- Covers the chains round a roll former's driven shaft, between two neighbouring guards that end 175 mm to either side.
- Datum: the shaft's axis at the wall's outer face.
- Two pillars end 113 mm out: one 143 mm toward the strip's exit and 45 mm down, the other 143 mm toward the entry and 45 mm up. Another guard's flat back is bolted on over this one.
- A turning hub, 140 mm in diameter, passes out through the guard. It is fitted afterwards.
- Idler sprockets of 55 mm radius stand 143 mm to either side, the exit one up to 72 mm above the axis, the entry one up to 72 mm below. Bolt heads reach 107 mm out.
- A bearing block, 120 mm wide and centred over the shaft, stands 12 mm out from the wall, from 66 mm above the axis upward.
- The exit side's chain, 37 mm out, is oiled weekly with the guard on.
- 40 a year.

Fingers must be kept from chains on three sides, and the wall closes the fourth. A channel does this with two bends in one sheet of 2 mm DC01, cut by laser, folded and powder coated.

The idlers set its height. They reach 72 + 55 = 127 mm above and below the axis, so the channel is 264 mm high outside and 260 mm inside, which leaves 3 mm. Its flanges are 114 mm deep and stop 1 mm from the wall. It is 348 mm long, with a 1 mm gap to each neighbour.

The face has a 150 mm hole, 5 mm clear of the hub all round. The hole can be a closed circle because the hub is fitted later. Two 9 mm holes take the pillars' bolts, which also hold the back of the other guard.

The upper flange is notched 126 mm wide and 14 mm deep, 3 mm clear of the bearing block. A 6 mm hole in the same flange lets oil drop on the chain between sprocket and idler.

CAD program (FreeCAD, mm):

```python
"""Centre chain guard. Only this length lies behind the main drive; the others come off by their own bolts."""

import FreeCAD as App
import Part
from FreeCAD import Vector

BED_W = 520
BEAM_W = 110
BEAM_X = (BED_W - BEAM_W) / 2
STATIONS, PITCH, LAST_Y = 16, 285.75, 1185
STATION_Y = {n: LAST_Y + (STATIONS - n) * PITCH for n in range(1, STATIONS + 1)}
GAP_Y = {n: STATION_Y[n] - PITCH / 2 for n in range(1, STATIONS)}  # midway after station n
LOWER_Z = 872
WALL_T = 20
WALL_OUT = BEAM_X + WALL_T / 2
BLOCK_W = 120
BLOCK_T = 44
ENCODER_GAP = 15
ENCODER_Y = GAP_Y[ENCODER_GAP]
LOOP_X = (-252, -294)
SPROCKET_HUB = 140
DRIVE_STATION = 8
DRIVE_Y = STATION_Y[DRIVE_STATION]
SLACK_SIDE = {n: 1 if n >= DRIVE_STATION else -1 for n in GAP_Y}  # the upper run is slack after the drive station, the lower one before it
GUARD_T, GUARD_BEND, GUARD_X = 2, 2, 330
CHAIN_GUARD_H = 264
OIL_HOLE = 6
OIL_OFF = 80
GUARD_TIE_Y, GUARD_TIE_Z, TIE_SLOT, TIE_BRIDGE = ENCODER_Y + 50, (LOWER_Z + 80, LOWER_Z - 80), (3, 7), 6
PILLAR_OFF = 45  # toward the tight run, clear of the idlers
CHAIN_PILLARS = [(GAP_Y[n], LOWER_Z - SLACK_SIDE[n] * PILLAR_OFF) for n in (1, 4, 6, 7, 8, 9, 11, 12, 15)]
PILLAR_BOLT = 8
DRIVE_BACK_W = 348
CLEARANCE = {4: 4.5, 5: 5.5, 6: 6.6, 8: 9, 10: 11, 12: 13.5, 16: 17.5, 20: 22}
RIGHT = Vector(1, 0, 0)
DOWN = Vector(0, 0, -1)
SIDES = (1, -1)


def centred_box(length, width, height, at):
    return Part.makeBox(length, width, height, at - Vector(length, width, height) / 2)


def chain_guard(*ends):
    """A channel over the station chains; y = 0 is the drive station, x = 0 its outer face."""
    depth, half, span = GUARD_X - WALL_OUT - 1, CHAIN_GUARD_H / 2, [y - DRIVE_Y for y in ends]
    inner = half - GUARD_T
    section = [(depth, half), (0, half), (0, -half), (depth, -half),
               (depth, -inner), (GUARD_T, -inner), (GUARD_T, inner), (depth, inner), (depth, half)]
    profile = Part.Face(Part.makePolygon([Vector(x, span[0], z) for x, z in section]))
    guard = profile.extrude(Vector(0, span[1] - span[0], 0))
    for x, z, radius in ((0, half, GUARD_BEND + GUARD_T), (GUARD_T, inner, GUARD_BEND)):
        bends = [e for e in guard.Edges
                 if abs(e.CenterOfMass.x - x) < 1e-4 and abs(abs(e.CenterOfMass.z) - z) < 1e-4]
        guard = guard.makeFillet(radius, bends)

    cuts = []
    for y in STATION_Y.values():
        cuts.append(centred_box(BLOCK_T - WALL_T + 4, BLOCK_W + 6, 4 * GUARD_T, Vector(depth, y - DRIVE_Y, half)))  # notches round the upper blocks
    cuts.append(Part.makeCylinder((SPROCKET_HUB + 10) / 2, GUARD_T, Vector(0, 0, 0), RIGHT))
    for y, z in CHAIN_PILLARS:
        cuts.append(Part.makeCylinder(CLEARANCE[PILLAR_BOLT] / 2, GUARD_T, Vector(0, y - DRIVE_Y, z - LOWER_Z), RIGHT))
    for n, y in GAP_Y.items():
        cuts.append(Part.makeCylinder(OIL_HOLE / 2, GUARD_T, Vector(GUARD_X + LOOP_X[n % 2], y + OIL_OFF - DRIVE_Y, half), DOWN))
    for z in GUARD_TIE_Z:
        for s in SIDES:
            y = GUARD_TIE_Y + s * (TIE_BRIDGE + TIE_SLOT[0]) / 2
            cuts.append(centred_box(4 * GUARD_T, *TIE_SLOT, Vector(0, y - DRIVE_Y, z - LOWER_Z)))  # ties of the encoder's cable
    return guard.cut(cuts).removeSplitter()


result = chain_guard(DRIVE_Y - DRIVE_BACK_W / 2, DRIVE_Y + DRIVE_BACK_W / 2)
Part.show(result)
```
